Sixteen LEDs sit within a 16 mm circle on a lamp's board, and their light has to be spread broadly through a window with a clear opening 49 mm across. Measured from the board's face, a soft window gasket presses down at 8.6 mm height, from 25.3 mm radius outward, and should hold this part against the board; the housing's bore is 53.6 across at that height, and two screw heads, 5.6 across and 2.4 high, stand 20 mm from the axis. The board carries mains and runs warm, and 200,000 parts are needed a year.

A broad flood needs no mirror finish, so white plastic that scatters the light will do, without plating. I choose UV-stabilised, flame-retardant polycarbonate, because the part rests on a warm mains board.

It is a cone with a 1.2 mm wall. The throat is 17 across, just outside the LEDs, and stands on the board. The mouth is 49.8 across, so its edge stays hidden behind the 49 mm opening. A line from the throat's edge at the board to the mouth opens at about 125°.

Outside the mouth a flat flange reaches 53.1, which leaves 0.25 mm all round in the bore and gives the gasket 1.2 mm to press on. That pressure holds the cone down, so it needs no screws or clips. The wall passes about 2 mm above the screw heads.

The throat clears the LEDs by 0.5 mm all round, because the flange can shift 0.25 mm in the bore and the board another 0.1 mm, with its 3.2 mm holes on M3 screws. That leaves 0.15 mm at worst. A throat 16.4 across would clear them by only 0.2 mm, and could land on an LED by over 0.1 mm.

With no undercuts, it is injection moulded in a plain two-part tool, parted at the flange.

The model, in CadQuery:

```python
"""Reflector. A white cone whose wall opens about 139 degrees (125 from the throat's foot to the mouth); the window gasket presses it onto the board."""

import cadquery as cq

REFLECTOR_H = 8.6
RIM_BORE_R = 26.8
CLUSTER_R, WINDOW_R = 8.5, 24.5  # the throat clears the LEDs by 0.5, as flange and board can shift 0.35 together


def turned(*points):
    """The solid of revolution about Z of the outline (r, z) or (r, z, corner radius)."""
    corners = [p[:2] for p in points]
    outline = cq.Sketch().polygon(corners + corners[:1])
    for r, z, radius in (p for p in points if len(p) == 3):
        outline = outline.vertices(cq.selectors.NearestToPointSelector((r, z, 0))).fillet(radius).reset()
    return cq.Workplane("XZ").placeSketch(outline).revolve(360, (0, 0, 0), (0, 1, 0))


wall, mouth, rim = 1.2, WINDOW_R + 0.4, RIM_BORE_R - 0.25

result = turned((CLUSTER_R, 0), (CLUSTER_R + 0.5, 2.6), (mouth, REFLECTOR_H), (rim, REFLECTOR_H), (rim - 0.05, REFLECTOR_H - wall),
                (mouth + 0.3, REFLECTOR_H - wall), (CLUSTER_R + wall + 0.3, 1.7, 0.5), (CLUSTER_R + wall, 0))
```
